- Holds a hub on the end of a 25 mm shaft in a sprue picker, and keeps its key from creeping out.
- An M10 cap screw (head 16 across) goes through it into the shaft's end, tightened to about 25 kN.
- The shaft stops 0.7 to 1 mm inside the hub's face, so all the clamping force must pass into the hub.
- Hub bore 25; its keyway reaches 15.8 mm from the axis.
- One hub is cast aluminium with a round face 57 across, the other a steel plate 60 wide. The same piece should serve both.
- Two for each machine, 1,000 a year. Indoors, oil mist.

A standard M10 washer is 20 across and would drop into the 25 mm bore. This one is 50 across. It covers the keyway and stays inside the 57 mm face. Its ring on the aluminium is about 1,370 mm², so 25 kN presses with 18 MPa, which the casting bears.

Between the screw's head and the bore's edge it spans 4.5 mm unsupported. At 8 mm thick, the shear at that edge is 25,000 / (π x 25 x 8) = 40 MPa, low for plain steel.

Bending counts for more. The head presses at a mean radius of 6.75 mm and the hub pushes back near the bore's edge, at 12.5 mm, so the moment across a diameter is 25,000 x (12.5 - 6.75) / π = 46 N m. The section there is two strips 19.5 wide and 8 thick, 416 mm³, which gives 110 MPa on average. At the hole's edge it is about three times that, and the steel may yield a little there. Drawn free-cutting bar yields at about 300 MPa, so the whole section gives way only at 300 x 624 mm³ = 187 N m, four times the load. The 8 mm is enough.

It is a simple ring, so it is turned from free-cutting bar, drilled 11 for the screw, parted off and faced to length. Both outer rims have 0.5 mm chamfers, so it can go on either way round.

The model, in CadQuery:

```python
"""End washer."""

import cadquery as cq

LEAD = 0.5  # lead-in chamfer

END_WASHER = (11, 50, 8)

bore, outside, length = END_WASHER

washer = (
    cq.Workplane("XY")
    .circle(outside / 2)
    .extrude(length)
    .faces("<Z or >Z")
    .edges()
    .chamfer(LEAD)
    .faces(">Z")
    .workplane()
    .hole(bore)
)

result = washer
```
